One small part, two places on each corner of a robot's drive; eight per robot, so 4,000 a year. Both places are on 3/8 in hex shafts whose corners are rounded to 10.7 mm, and both leave 6.35 mm to fill.

1. On the motor's shaft, from a 12.7 mm round shoulder (datum) to a gear's 15 mm hub at 6.35 mm. The teeth push the gear towards the shoulder with about 25 N.
2. On the wheel's axle, from the wheel's hub (datum), 15.8 mm across, to a 12.7 mm washer at 6.35 mm. The washer also lies on the axle's end. A sideways knock can press the wheel outwards with up to 1 kN.

It turns with the shaft and must slide on by hand.

Both places want the same thing: a 6.35 sleeve that slips over a hex shaft and passes thrust between flat faces. The outside is 12.7, matching the shoulder and the washer. The bore is a plain 10.9, which rides over the 10.7 corners with 0.2 to spare; a hex bore would cost a broaching step, and the part carries no torque.

It is drilled and parted from 6061 bar on the lathe. Each end of the bore has a 0.3 chamfer to lead it onto the shaft. The outer edges stay square, because the wall is only 0.9 and the end face is needed. That face runs from 11.5 to 12.7, about 23 mm², so a 1 kN knock makes 44 MPa, which the aluminium takes without denting.

CAD program (build123d, mm):

```python
"""Short spacer."""

from build123d import *

INCH = 25.4
BASE = (Align.CENTER, Align.CENTER, Align.MIN)
LEAD_IN = 0.3
SPACER_D = INCH / 2
SPACER_BORE = 10.9
SHORT_SPACER = INCH / 4
outside = SPACER_D
bore = SPACER_BORE
length = SHORT_SPACER
edge = 0
mouth = LEAD_IN

with BuildPart() as part:
    Cylinder(outside / 2, length, align=BASE)
    Hole(bore / 2)
    for size, diameter in ((edge, outside), (mouth, bore)):
        if size:
            chamfer([e for e in part.edges().filter_by(GeomType.CIRCLE) if abs(e.radius - diameter / 2) < 0.01], size)

result = part.part
```
